Design the swinging cutting tip of a slope mower. Two tips hang from a bar that turns at 2800 rpm, while the mower drives at up to 5 km/h.

Heights are from the flange on which the tip lies:

- The pivot is 150 mm from the bar's axis, and the cutting circle is 570 mm in diameter.
- The pivot's journal is 20 mm in diameter. The tip has 5.6 mm of height between flange and bar.
- The flange is 34 mm across. It and its sunk screw reach 5 mm down, and must run at least 6 mm above the cutting edges, clear of stones.
- The bar is 6 mm thick and on average 76 mm wide, and its hub holds it out to 40 mm from the axis. Its end is rounded at 32 mm about the pivot.
- The tip must swing back freely from a stone.
- Sand and stones wear the edge.
- The shop's press brake tools bear 1000 kN per metre.
- 1200 a year, plus spares.

Wear and stones call for hard steel, so the tip is cut from 5 mm plate of 450 HB and needs no heat treatment. The 20.6 mm hole and 0.6 mm of height let it swing.

The edges must run lower than the screw, so the tip is cranked down by 17 mm, which leaves 12 mm at rest. At speed the pull lifts the outer end until the tip bears on the bar's end and on the flange's far edge, by 0.6 x (135 + 17) / (32 + 17) = 1.9 mm. It also bends the tip up, as if its full 50 N m worked on 43 mm of plate 93 mm from the outer end, by 50 000 x 43 x 93 / (210 000 x 50 x 5³ / 12) = 1.8 mm. And it pulls below the bar's middle, which tilts the bar's end up. The 6 mm bar would tilt by 5000 x 16.1 x 110 / (210 000 x 76 x 6³ / 12) = 0.031 radian, or 4.7 mm over the same 152 mm, which leaves only 3.6 mm of the 6 mm needed. So the bar's designer is asked for a bar 8 mm thick. It tilts by 5000 x 17.1 x 110 / (210 000 x 76 x 8³ / 12) = 0.014 radian, or 2.1 mm, which leaves 12 - 1.9 - 1.8 - 2.1 = 6.2 mm. The tips mustn't run on the thinner bar. A 12 mm crank would leave 7 mm at rest, but on the 6 mm bar as little as 7 - 1.9 - 1.2 - 3.8 = 0.1 mm at speed. The deeper crank and the thicker bar put the edges 7 mm lower under the hub, so the deck's designer is asked to lengthen the skirts by as much to guard them. The tips mustn't run under the shorter skirts either. The mower then cuts 7 mm lower at each setting of the lift, and at the lowest the deck rides on its skids. The lift shortens the pull's lever, so the true lift should be smaller than these sums; it is still to be measured at speed. The first bend starts just beyond the bar's end. Hard plate cracks in tight bends. At an inner radius of 25 mm the outer fibre stretches 5 / 55 = 9%. Over a 50 mm die the brake needs 1.4 x 1400 x 5² / 50 = 980 kN per metre, just within its tools.

At 5 km/h the mower advances 15 mm for each passing tip. The edge is 50 mm long, so it still covers the ground with one tip swung back. Both edges are ground to 30 degrees with a 0.5 mm land.

The pull of 5000 N runs 10 mm below the root's middle, as the lowest part is pulled hardest, and bends the 50 x 5 mm root with 240 N/mm².

The part in CadQuery (millimetres):

```python
"""Blade tip. Drawn about its pin, and bevelled on both edges. z = 0 lies at the cutting edges, TIP_RISE below the flange."""

import math
import cadquery as cq

SIDES = (-1, 1)
CUT_R, TIP_PIVOT, TIP_W, TIP_T, BEVEL, EDGE_L, EDGE_LAND = 285, 150, 50, 5, 30, 50, 0.5
TIP_L = CUT_R - TIP_PIVOT
TIP_RISE, TIP_ROOT, TIP_CRANK, TIP_BEND = 17, 39, 23, 5 * TIP_T  # the tip is cranked, so that its edges run lower than the screw, even when the pull lifts them
TIP_SLEEVE_D = 20
TIP_PLAY = 0.6


def tip_blank():
    """Cut lengthwise along the plate's rolling direction, and cranked cold at the wide radius that hard wear plate needs."""
    foot, root = TIP_ROOT + TIP_RISE / math.tan(math.radians(TIP_CRANK)), TIP_RISE + TIP_T
    shift = TIP_T * math.tan(math.radians(TIP_CRANK / 2))
    upper = [(-TIP_W, root), (TIP_ROOT, root), (foot, TIP_T), (CUT_R, TIP_T)]
    lower = [(-TIP_W, TIP_RISE), (TIP_ROOT - shift, TIP_RISE), (foot - shift, 0), (CUT_R, 0)]
    sheet = cq.Workplane("XZ").polyline(upper + lower[::-1]).close().extrude(TIP_W / 2, both=True)
    for (x, z), radius in (
        (upper[1], TIP_BEND + TIP_T),
        (lower[1], TIP_BEND),
        (upper[2], TIP_BEND),
        (lower[2], TIP_BEND + TIP_T),
    ):
        sheet = sheet.edges(cq.selectors.NearestToPointSelector((x, 0, z))).fillet(radius)

    corner = math.sqrt(TIP_L**2 - (TIP_W / 2) ** 2)
    plan = (
        cq.Workplane("XY")
        .moveTo(0, TIP_W / 2)
        .lineTo(corner, TIP_W / 2)
        .threePointArc((TIP_L, 0), (corner, -TIP_W / 2))
        .lineTo(0, -TIP_W / 2)
        .threePointArc((-TIP_W / 2, 0), (0, TIP_W / 2))
        .close()
        .moveTo(0, 0)
        .circle((TIP_SLEEVE_D + TIP_PLAY) / 2)
        .extrude(root)
    )
    return sheet.intersect(plan)


run = (TIP_T - EDGE_LAND) / math.tan(math.radians(BEVEL))
part = tip_blank()
for s in SIDES:
    bevel = (
        cq.Workplane("YZ")
        .workplane(offset=TIP_L - EDGE_L)
        .polyline([(s * TIP_W / 2, EDGE_LAND), (s * TIP_W / 2, TIP_T), (s * (TIP_W / 2 - run), TIP_T)])
        .close()
        .extrude(EDGE_L)
    )
    part = part.cut(bevel)

result = part
```
